A robotic hand tilts on an axle in its wrist, driven by a toothed piece at each end. This one is for the right end. Datum: the axle's axis; x = 0 at the hand's middle.
- Pinion: steel, 10 teeth, module 0.8, 20°, profile shift +0.4, centred 29.6 mm below the axle, x 30 to 35 mm.
- Reduction 6.4 to 1; travel 20° each way.
- Axle: 5 mm shoulder screw. The shoulder ends at x 30.5 mm, followed by 7 mm of M4 thread, which this piece must hold.
- It is bonded from below into a printed PLA housing whose underside lies 21.6 mm under the axle. The housing leaves 12 mm each side of the axle and 16 mm above it.
- Peak torque 1.27 N·m. One a year.

The reduction asks for 64 teeth, but 40° of travel uses only a few of them. I keep ten, an arc of 56°, which leaves 8° or nearly one and a half teeth beyond each end of the travel. The profile shift is −0.4, to keep the standard centre distance.

The blank is laser-cut from 4 mm brass, then drilled, tapped M4 and hobbed. Brass holds the axle's thread, which printed plastic would not do reliably, and runs well against a steel pinion. The axle's shoulder butts on the inner face.

Above the teeth the blank narrows to a tang 14 mm wide that reaches 7 mm over the axle. Its straight flanks are about 19 mm long and turn the housing by their shape, so the glue only fills the gap. The pressure on the PLA is about 1270 / (4 × 19² / 6) = 5 MPa.

CAD program (CadQuery, mm):

```python
"""Right sector. Tapped for the axle's end.

Lies flat, with the axle on the z axis and the teeth, which point down in the hand, toward -y.
Its inner face is on z = 0, which is x = 30.5 in the hand; +z points outward.
"""

import math
import cadquery as cq

MODULE = 0.8
PRESSURE_ANGLE = 20
SECTOR_TEETH = 64
SHIFT = 0.4
SECTOR_BACKLASH = 0.14
SECTOR_R = MODULE * (SECTOR_TEETH / 2 + 1 - SHIFT)
SECTOR_T, SECTOR_CUT, TANG = 4, 10, 7  # thickness, teeth that it has, and its tang's half width and height over the axle
SECTOR_ARC = 360 * SECTOR_CUT / SECTOR_TEETH
AXLE_THREAD = 4


def tooth_gap(teeth, shift, backlash):
    """The room between two involute teeth, on the x axis."""
    pressure, pitch = math.radians(PRESSURE_ANGLE), MODULE * teeth / 2
    base, root, past_tip = pitch * math.cos(pressure), pitch + MODULE * (shift - 1.25), pitch + MODULE * (shift + 1.1)
    width = MODULE * (math.pi / 2 - 2 * shift * math.tan(pressure)) + backlash

    def involute(r):
        a = math.acos(base / r)
        return math.tan(a) - a

    def flank(r, side):
        angle = side * (width / (2 * pitch) - involute(pitch) + involute(r))
        return r * math.cos(angle), r * math.sin(angle)

    radii = [root + (past_tip - root) * (k / 6) ** 1.5 for k in range(7)]
    lower = [flank(r, -1) for r in radii]
    upper = [flank(r, 1) for r in reversed(radii)]
    return (
        cq.Workplane("XY")
        .spline(lower)
        .threePointArc((past_tip, 0), upper[0])
        .spline(upper)
        .threePointArc((root, 0), lower[0])
        .close()
    )


def sector_corners():
    """The right side of a sector's blank, from the end of its toothed arc to the top of its tang."""
    edge = math.radians(SECTOR_ARC / 2)
    return [(SECTOR_R * math.sin(edge), -SECTOR_R * math.cos(edge)), (TANG, -TANG / math.tan(edge)), (TANG, TANG - 1), (TANG - 1, TANG)]


def sector_blank():
    right = sector_corners()
    left = [(-x, y) for x, y in reversed(right)]
    return cq.Workplane("XY").polyline(right + left).threePointArc((0, -SECTOR_R), right[0]).close()


hole = AXLE_THREAD

gear = sector_blank().extrude(SECTOR_T)
gap = tooth_gap(SECTOR_TEETH, -SHIFT, SECTOR_BACKLASH).extrude(SECTOR_T)
for i in range(SECTOR_CUT + 1):
    angle = 270 - SECTOR_ARC / 2 + i * SECTOR_ARC / SECTOR_CUT
    gear = gear.cut(gap.rotate((0, 0, 0), (0, 0, 1), angle))
gear = gear.cut(cq.Workplane("XY").circle(hole / 2).extrude(SECTOR_T))

result = gear
```
